Covers the adjusting screw at the end of a towel arm's pivot. Heights are from the knuckle's end face.

- Knuckle: 20 mm across, with a round well 14.6 mm wide. A notch in its rim, 1.5 mm inward and 0.6 mm deep, admits a blade.
- In the well: a screw head, 10 mm across, up to 0.09 mm below the face; springs, 12.5 mm across, up to 1.6 mm below it; a washer, 14.4 mm across, up to 4.2 mm below it. None may be touched.
- It must hold by itself, one facing up and one facing down, yet come out when the arm needs tightening, and go back.
- It may stand up to 3 mm above the face.
- Bright chrome, wet, often wiped.
- Made at 40,000 a year.

Since the cap has to come out and go back, it is pressed in by a knurl, with no thread or glue. The plug is 14.68 mm across, 0.08 mm over the well, and 2 mm long, which keeps it 2.2 mm clear of the washer.

A pocket 13 mm wide and 2.5 mm deep makes room for what stands in the well: 0.25 mm round the springs and about 0.6 mm above the screw head. It leaves the plug a thin wall of 0.84 mm, and 1.3 mm of metal in the middle of the head.

The head is 20 mm across, flush with the knuckle, and 1.8 mm high. Its 1 mm crown sheds water, and its edge is rounded to 0.4 mm. I turn it from C360 brass, plug and pocket first and the crown in a second chucking, then polish and plate it.

The part in CadQuery (millimetres):

```python
"""Hub cap."""

import math

import cadquery as cq

EDGE = 0.2  # broken edges
LEAD = 0.5  # lead-in chamfers
HUB_D = 20
HUB_CAP_H, HUB_CAP_CROWN, HUB_CAP_R = 1.8, 1, 0.4
WELL_D = 14.6
CAP_PLUG_L, CAP_PRESS, CAP_POCKET_D, CAP_POCKET_L = 2, 0.08, 13, 2.5  # the hub cap's plug is knurled and drawn plain


def cap(d, height, crown, edge_r, plug_d, plug_l):
    """A crowned head on z = 0, with its plug below."""
    crown_r = ((d / 2) ** 2 + crown**2) / (2 * crown)
    mid = (d / 4, height - crown_r + math.sqrt(crown_r**2 - (d / 4) ** 2))
    return (
        cq.Workplane("XZ")
        .moveTo(0, -plug_l)
        .lineTo(plug_d / 2 - EDGE, -plug_l)
        .lineTo(plug_d / 2, LEAD - plug_l)
        .lineTo(plug_d / 2, 0)
        .lineTo(d / 2, 0)
        .lineTo(d / 2, height - crown)
        .threePointArc(mid, (0, height))
        .close()
        .revolve(360, (0, 0, 0), (0, 1, 0))
        .edges(cq.selectors.NearestToPointSelector((0, 0, height - crown)))
        .fillet(edge_r)
    )


hub_cap = cap(HUB_D, HUB_CAP_H, HUB_CAP_CROWN, HUB_CAP_R, WELL_D + CAP_PRESS, CAP_PLUG_L)

# room for the springs and the pivot screw's head
pocket = cq.Workplane("XY", origin=(0, 0, -CAP_PLUG_L)).circle(CAP_POCKET_D / 2).extrude(CAP_POCKET_L)

result = hub_cap.cut(pocket)
```
